One half of a robot thumb's cover; a second half closes it at the middle plane, x = 0. Datum is the thumb's bend axis, with y toward the pad and w toward the tip.

Inside are a gear housing, 12 mm wide and reaching y = -16, and a 12 mm motor centred on y = -10 from w = 17 to 45. Link pins end at x = 7. A metal beam offers a face at x = 3 with M1.6 threads at y = 6, w = 28 and 34.6.

At the root, a bracket and links move through the space beyond y = 5 as far as w = 12. One link a side, 3.6 mm wide at x = 6 to 7, runs on inside the shell: from y = 8.5 to 9, w = -2 to 3, down to y = -7 to -8, w = 48 to 53. The tip hinges at y = -3, w = 50.6, and bends 62° toward the pad. It is 11.7 mm wide there and wider from 7 mm past the hinge.

Keep x under 12 mm. The beam carries the grip; the shell sees handling and contact with objects. Indoors, 3,000 a year.

Objects rub and knock against a thumb, so the shell is glass-filled nylon, stiff enough at a 1.3 mm wall. It is a half shell that opens at the middle plane, with sides that lean in from there, so a plain two-plate mould releases it. The heel's flat end wall, inside and out, and the edges of both cut-outs lean in by at least 1° too. Left square, the heel would rub along the steel for 5.8 mm as the mould opens, and the edges for up to 10 mm. The lean takes 0.1 mm off the heel and about 0.2 mm off the deepest edges.

Outside it is 9.4 to 10.3 mm from the middle plane. That leaves about 1 mm beside the link pins' ends. The back lies at y = -18 over the motor, whose own back is at y = -16.

Two bosses, 5 mm across, reach in to the beam's face. Each is counterbored 3.4 mm for an M1.6 pan head, over a 1.3 mm floor with a 1.8 mm hole. The screw clamps only that floor against metal, so the thin outer wall isn't bent.

The root is cut away on the pad side for bracket and links. At the other end a round cheek of 6.2 mm radius covers the hinge and stops short of the wider part of the tip.

The part in CadQuery (millimetres):

```python
"""Thumb shell inner. The origin is on the bend axis; z runs toward the root, so w = -z."""

import math
import cadquery as cq

THUMB_HINGE = (-3, -50.6)
BEAM_W = 6
BEAM_SCREWS = ((6, -28), (6, -34.6))
THUMB_ROWS = [(-12.6, -16.2, 8, 10.2), (-3, -17.4, 9.8, 10.3), (10, -18, 10.6, 10.2), (26, -18, 10.5, 9.7), (42.6, -18, 9.8, 9.5), (50.6, -15.4, 8, 9.5),
              (59, -14.4, 7, 9.4)]  # along, back, palm, half width
THUMB_FULL, THUMB_WALL, THUMB_HEEL, THUMB_CHEEK, THUMB_BOSS = 4.2, 1.3, 5, 6.4, (5, 3.4, 1.3)  # boss: outside, counterbore, floor
DRAFT = 1


def polar(r, angle, centre=(0, 0)):
    return (centre[0] + r * math.cos(math.radians(angle)), centre[1] + r * math.sin(math.radians(angle)))


def belt(circles):
    """The outline of a belt laid anticlockwise round circles (u, v, radius); a negative radius makes a hollow curve."""
    pairs = list(zip(circles, circles[1:] + circles[:1]))
    normals = [math.degrees(math.atan2(b[1] - a[1], b[0] - a[0]) - math.acos((a[2] - b[2]) / math.dist(a[:2], b[:2]))) for a, b in pairs]
    outline = cq.Workplane("YZ").moveTo(*polar(circles[0][2], normals[-1], circles[0]))
    for (a, b), before, after in zip(pairs, normals[-1:] + normals, normals):
        if a[2]:
            sweep = (after - before) % 360 - 360 * (a[2] < 0)
            outline = outline.threePointArc(polar(a[2], before + sweep / 2, a), polar(a[2], before + sweep, a))
        outline = outline.lineTo(*polar(b[2], after, b))
    return outline.close().val()


def corners(points):
    """A polygon through (u, v, corner radius)."""
    if sum(a[0] * b[1] - b[0] * a[1] for a, b in zip(points, points[1:] + points[:1])) < 0:
        points = points[::-1]
    circles = []
    for a, b, c in zip(points[-1:] + points, points, points[1:] + points[:1]):
        come, go = math.atan2(b[1] - a[1], b[0] - a[0]), math.atan2(c[1] - b[1], c[0] - b[0])
        turn = (go - come + math.pi) % math.tau - math.pi
        r = math.copysign(b[2], turn)
        circles.append((*polar(r / math.cos(turn / 2), math.degrees(come + turn / 2) + 90, b), r))
    return belt(circles)


def opening(outline):
    """A cut along x that widens outward, so that the edges it leaves have draft. outline(more) gives it in y, z, wider by more than at x = 0."""
    levels = [(x, x * math.tan(math.radians(DRAFT))) for x in (-12, 12)]
    return cq.Solid.makeLoft([outline(more).moved(cq.Location(cq.Vector(x, 0, 0))) for x, more in levels], True)


def post(d, start, way, length, draft=0):
    """A round pin from start along way; with draft it narrows."""
    start, way = cq.Vector(*start), cq.Vector(*way)
    if draft:
        return cq.Solid.makeCone(d / 2, d / 2 - length * math.tan(math.radians(draft)), length, start, way)
    return cq.Solid.makeCylinder(d / 2, length, start, way)


def cross_section(x, y0, y1, z0, z1, n, mid, slope, side):
    """The outline across X at x: y0 to y1 wide at height mid, z0 to z1 high, as full as n (above, below). Both halves lean in from mid by slope."""
    y, half, edges = (y0 + y1) / 2, (y1 - y0) / 2, []
    for high, power in zip((z1 - mid, z0 - mid), n):
        lean = min(slope * abs(high), 0.6 * half)
        turns = [k * math.pi / 400 for k in range(401)]
        rise = [abs(math.sin(t)) ** (2 / power) if 0 < k < 400 else 0 for k, t in enumerate(turns)]
        fine = [cq.Vector(x, y + (half - lean * r) * math.copysign(abs(math.cos(t)) ** (2 / power), math.cos(t)), mid + high * r)
                for t, r in zip(turns, rise)]
        run = [0]
        for a, b in zip(fine, fine[1:]):
            run.append(run[-1] + (b - a).Length)
        points = [fine[0]]
        for k in range(1, 12):
            s = run[-1] * k / 12
            i = sum(r <= s for r in run) - 1
            points.append(fine[i] + (fine[i + 1] - fine[i]) * ((s - run[i]) / (run[i + 1] - run[i])))
        points.append(fine[-1])
        ways = [cq.Vector(0, -lean, way * high).normalized() * (run[-1] / 12) for way in (1, -1)]
        edges.append(cq.Edge.makeSpline(points, tangents=ways, parameters=list(range(13)), scale=False))
    if side:
        edges = [edges[side < 0], cq.Edge.makeLine(cq.Vector(x, y0, mid), cq.Vector(x, y1, mid))]
    return cq.Wire.assembleEdges(edges)


def rounded(row, depth, how):
    """Rows that close an end over depth: a "dome", a barrel about "y" or "z", or "flat" with an edge of that radius."""
    x, y0, y1, z0, z1, *full, mid = row
    y, out = (y0 + y1) / 2, []
    for f in (0.12, 0.2, 0.3, 0.4, 0.5, 0.6, 0.7, 0.8, 0.87, 0.93, 0.97, 0.99, 1)[:9 if how == "dome" else 13]:
        fy, fz = {"dome": (f, f), "y": (1, f), "z": (f, 1 - (1 - f) ** 4 * 1.3), "flat": (1, 1)}[how]
        edge = abs(depth) * (1 - f) * (how == "flat")
        out.append((x + depth * (1 - math.sqrt(1 - f * f)), y + (y0 - y) * fy + edge, y + (y1 - y) * fy - edge, mid + (z0 - mid) * fz + edge,
                    mid + (z1 - mid) * fz - edge, *full, mid))
    return out


def even(rows, count):
    """Rows at even steps, on curves that pass through the given ones and never overshoot them."""
    steps = [math.hypot(b[0] - a[0], max(abs(v - u) for u, v in zip(a[1:5], b[1:5]))) for a, b in zip(rows, rows[1:])]
    rates = [[(v - u) / h for u, v in zip(a, b)] for a, b, h in zip(rows, rows[1:], steps)]
    slopes = [rates[0], *([2 * p * q / (p + q) if p * q > 0 else 0 for p, q in zip(a, b)] for a, b in zip(rates, rates[1:])), rates[-1]]
    out = []
    for i in range(count):
        s, k = i * sum(steps) / (count - 1), 0
        while k < len(steps) - 1 and s > steps[k]:
            s, k = s - steps[k], k + 1
        t, h = s / steps[k], steps[k]
        out.append([(1 + 2 * t) * (1 - t) ** 2 * a + t * (1 - t) ** 2 * h * p + t * t * (3 - 2 * t) * b + t * t * (t - 1) * h * q
                    for a, b, p, q in zip(rows[k], rows[k + 1], slopes[k], slopes[k + 1])])
    return out


def body(rows, at, wall=0.0, start=None, end=None, side=0, count=24):
    """A smooth, drafted solid along X of the plane through rows (x, y0, y1, z0, z1, fullness above, below, mid).
    start, end: (depth, how) close the ends. With wall: the room inside. side: only the half above (1) or below (-1) mid."""
    around = lambda r: [(r[max(k - 1, 0)], r[min(k + 1, len(r) - 1)]) for k in range(len(r))]
    if wall:
        rows = [(r[0], *(r[i] + wall * math.hypot(1, (b[i] - a[i]) / (b[0] - a[0])) * (1 if i % 2 else -1) for i in range(1, 5)), *r[5:])
                for r, (a, b) in zip(rows, around(rows))]
    for way, how in ((1, start), (-1, end)):
        first, *rest = rows[::way]
        first = (first[0] + way * (wall if how else -bool(wall)), *first[1:])
        rows = ((rounded(first, way * max(how[0] - wall, 1), how[1]) if how else [first]) + rest)[::way]
    rows = even(rows, count)
    steep = [min(math.hypot(1, max(abs(b[1] - a[1]), abs(b[2] - a[2])) / (b[0] - a[0])), 4) for a, b in around(rows)]
    sections = [cross_section(*r[:5], r[5:7], r[7] - side * bool(wall), math.tan(math.radians(1.5)) * s, side) for r, s in zip(rows, steep)]
    return cq.Solid.makeLoft([section.moved(cq.Location(at)) for section in sections])


def thumb_body(wall=0.0):
    """The half of the thumb's body that lies toward +x. A leaning cut, just under the flat end of the heel, gives that end its draft."""
    rows = [(along, back, palm, -half, half, THUMB_FULL, THUMB_FULL, 0) for along, back, palm, half in THUMB_ROWS]
    solid = body(rows, cq.Plane((0, 0, 0), (0, 0, -1), (1, 0, 0)), wall, start=(THUMB_HEEL, "flat"), side=1, count=30)
    heel = post(60, (0, 0, -THUMB_ROWS[0][0] - 0.06 - wall), (math.tan(math.radians(DRAFT)), 0, 1), 5)
    return cq.Workplane(obj=solid).cut(heel)


def thumb_openings():
    """For the bracket and the links at the root, and for the tip."""
    y, z = THUMB_HINGE
    root = lambda more: corners([(-5 - more, 14 - more, 0), (3.6 - more, 5 - more, 3), (4.4 - more, -13.5 - more, 2), (14, -15 - more, 0), (14, 14, 0)])
    tip = lambda more: belt([(-22, z + 0.6 + more, 0), (-22, z - 12, 0), (14, z - 12, 0), (14, z + 6.5 + more, 0),
                             (y + THUMB_CHEEK + 1, z + 5.1, 1 + more), (y, z, more - THUMB_CHEEK), (y - THUMB_CHEEK - 0.2 + more, z + 0.6 + more, 0)])
    return [opening(root), opening(tip)]


def thumb_bosses():
    outside, bore, floor = THUMB_BOSS
    room = thumb_body(THUMB_WALL / 2)
    bosses, holes = [], []
    for at in BEAM_SCREWS:
        boss = post(outside, (BEAM_W / 2, *at), (1, 0, 0), 8, -DRAFT)
        bosses.append(cq.Workplane(obj=boss).intersect(room))
        holes.append(post(bore, (BEAM_W / 2 + floor, *at), (1, 0, 0), 8, -DRAFT))
        holes.append(post(1.8, (BEAM_W / 2, *at), (1, 0, 0), 2))
    return bosses, holes


def make_thumb_shell_inner():
    bosses, holes = thumb_bosses()
    shell = thumb_body().cut(thumb_body(THUMB_WALL))
    for gap in thumb_openings():
        shell = shell.cut(gap)
    for boss in bosses:
        shell = shell.union(boss)
    for hole in holes:
        shell = shell.cut(hole)
    return shell


result = make_thumb_shell_inner()
```
